- Takes the heat from the back of a downward-facing lamp board, about 5.9 W at full white, and passes it to four brass standoffs that lead into an aluminium frame.
- The lamp board is 58 mm square with 4 mm corners. Insulating tape, 0.2 mm thick, joins it to this piece.
- M3 screws on a 50 mm square pass through lamp cover, board, tape and this piece into the standoffs.
- A socket sits on the same side of the board. From the board's centre, seen from the diode side, it lies from x = -23.3 to -28.2, just inside the edge at x = -29, centred on y = 14 and 10.8 mm wide. Its plug enters from the edge.
- Outdoors up to 50 °C, with dew. 1,000 a year.

The heat has to travel sideways to the corners, so this is a flat aluminium sheet over the whole back of the board. A quarter of the heat, 1.5 W, goes about 35 mm to each standoff through a strip some 30 mm wide. In 1.5 mm sheet that costs at most 8 K or so, and less in practice, since much of the heat starts nearer the corner.

The outline follows the board, 58 mm square with 4 mm corners. A notch 7 mm deep and 13 mm wide goes round the socket and leaves about 1 mm on each side of it, and the plug can still enter from the edge. The four holes are 3.4 mm, so the screws pass freely and clamp the sheet hard against the standoffs, where the heat leaves.

It is flat with one outline, so it is laser cut from 5052-H32, tumbled to take off the burrs that would cut the tape, and anodised black.

The model, in CadQuery:

```python
"""Lamp heat sink."""

import cadquery as cq

STACK_PITCH = 50  # square of the four standoffs and their screws
STACK = [(a * STACK_PITCH / 2, b * STACK_PITCH / 2) for a, b in ((1, 1), (-1, 1), (-1, -1), (1, -1))]
LAMP_W = 58
LAMP_CORNER = 4
SINK_T = 1.5  # aluminium back of the lamp board; the standoffs carry its heat into the frame
SINK_NOTCH = (7, 13)  # depth and width, for the lamp's socket
LAMP_SOCKET = (-25.7, 14, 180)  # on the back
COVER_HOLE = 3.4
thickness = SINK_T

notch = (
    cq.Workplane("XY")
    .center(-LAMP_W / 2, LAMP_SOCKET[1])
    .rect(2 * SINK_NOTCH[0], SINK_NOTCH[1])
    .extrude(thickness)
)

backing = (
    cq.Workplane("XY")
    .rect(LAMP_W, LAMP_W)
    .extrude(thickness)
    .edges("|Z")
    .fillet(LAMP_CORNER)
    .cut(notch)
    .edges("|Z")
    .edges(
        cq.selectors.BoxSelector(
            (-LAMP_W / 2 - 1, LAMP_SOCKET[1] - SINK_NOTCH[1] / 2 - 0.01, 0),
            (0, LAMP_SOCKET[1] + SINK_NOTCH[1] / 2 + 0.01, thickness),
        )
    )
    .fillet(1)
    .faces(">Z")
    .workplane(origin=(0, 0, 0))
    .pushPoints(STACK)
    .hole(COVER_HOLE)
)

result = backing
```
